- Hinge pin for a suspension arm that swings 12 degrees each way.
- It sits between two flat steel seats, 189.8 apart, each 18 across with a 10.2 hole on the axis. The cheeks behind them can be drawn in by a few tenths.
- An M10 bolt comes through each seat, reaches 21 past it, and is tightened to 35 N m.
- The arm turns on two acetal bushes of 16.2 bore, each 24.6 long. Their outer ends are 189.2 apart.
- Worst load: 3.7 kN across the pin, shared by the two bushes.
- Water, grit and road salt; nobody will grease it.
- 400 a year.

The pin must stand still so that only the plastic wears. I clamp it by its ends: at 189.6 long it slips in with 0.2 to spare, then the bolts draw the cheeks onto it. The bushes keep 0.4 of end play.

35 N m gives about 17.5 kN. At a friction of 0.15 each end holds 2.6 kN, above its 1.85 kN share of the load.

Ungreased and salted, it has to be stainless, and I make it of 316. 303 would be easier to tap, but its sulphides pit in road salt, and a pitted pin files the bushes away. 316 has little sulphur, and molybdenum against the salt. Cold-drawn and ground 316 bar of 16 already has the running surface, so the lathe only faces, chamfers and taps it. The M10 threads are 28 deep, which leaves room beyond the bolts' tips.

Bending is small: 1.85 kN acting 12.5 mm from the end gives 68 MPa at the tapped section. The 0.5 chamfers lead the pin through the bushes without shaving them.

The part in build123d (millimetres):

```python
"""Pivot pin, of stainless steel 316: 303 would pit in road salt."""

from build123d import *

Z = Vector(0, 0, 1)
ON_FLOOR = (Align.CENTER, Align.CENTER, Align.MIN)
LEAD_IN = 0.5
PIVOT_SPAN, FORK_PLAY = 190, 0.4  # room between the bulkheads; what goes into a fork is so much shorter, and its bolts draw the cheeks in
SIDE_PLATE_X = 140
PIN_D = 16


def at(origin, z=Z, x=None):
    """A place with its z, and optionally its x, along the given ways."""
    return Location(Plane(tuple(Vector(origin)), x_dir=x and tuple(Vector(x)), z_dir=tuple(Vector(z))))


def lifted(places, by):
    return [p * Pos(0, 0, by) for p in places]


def outline(points, radius=0, plane=Plane.XY, inset=0):
    """A polygon as a sketch, with its corners rounded, and drawn in by inset."""
    with BuildSketch(plane) as sketch:
        with BuildLine():
            if radius:
                FilletPolyline(*points, radius=radius, close=True)
            else:
                Polyline(*points, close=True)
        make_face()
        if inset:
            offset(amount=-inset)
    return sketch.sketch


def boss(places, d, height, mode=Mode.ADD):
    """Cylinders that rise from the places."""
    with Locations(*places):
        Cylinder(d / 2, height, align=ON_FLOOR, mode=mode)


def bore(places, d, depth, above=0):
    """Holes that sink into the places, and start so far above them."""
    boss(lifted(places, -depth), d, depth + above, Mode.SUBTRACT)


def spin(profile, mode=Mode.ADD):
    """Revolves a closed (radius, z) profile about z."""
    revolve(outline(profile, plane=Plane.XZ), Axis.Z, mode=mode)


def stepped(steps, way=1, lead=LEAD_IN):
    """The (radius, z) line of a shaft (way 1) or bore (-1) from z0, d1, z1, d2, z2 ..., with a lead-in on each free corner."""
    zs, radii, line = steps[::2], [d / 2 for d in steps[1::2]], []
    for k, r in enumerate(radii):
        free = [r and (not 0 <= n < len(radii) or way * (r - radii[n]) > lead) for n in (k - 1, k + 1)]
        line += [(r - way * lead, zs[k]), (r, zs[k] + lead)] if free[0] and lead else [(r, zs[k])]
        line += [(r, zs[k + 1] - lead), (r - way * lead, zs[k + 1])] if free[1] and lead else [(r, zs[k + 1])]
    return line


def turn(outside, inside=None, lead=LEAD_IN):
    """Adds a turned body from its outer and inner steps."""
    spin(stepped(outside, 1, lead) + stepped(inside or (outside[0], 0, outside[-1]), -1, lead)[::-1])


def tapped_bar(d, start, end, thread, depth, lead=0):
    with BuildPart() as bar:
        turn((start, d, end), None, lead)
        bore([Pos(0, 0, end), at((0, 0, start), -Z)], thread, depth)
    return bar.part


PIVOT_PIN, SWING_PIN = (((-half, PIN_D, half), None, LEAD_IN) for half in ((PIVOT_SPAN - FORK_PLAY) / 2, SIDE_PLATE_X - FORK_PLAY / 2))
steps = PIVOT_PIN

(start, d, end), _, lead = steps

result = tapped_bar(d, start, end, 10, 28, lead)
```
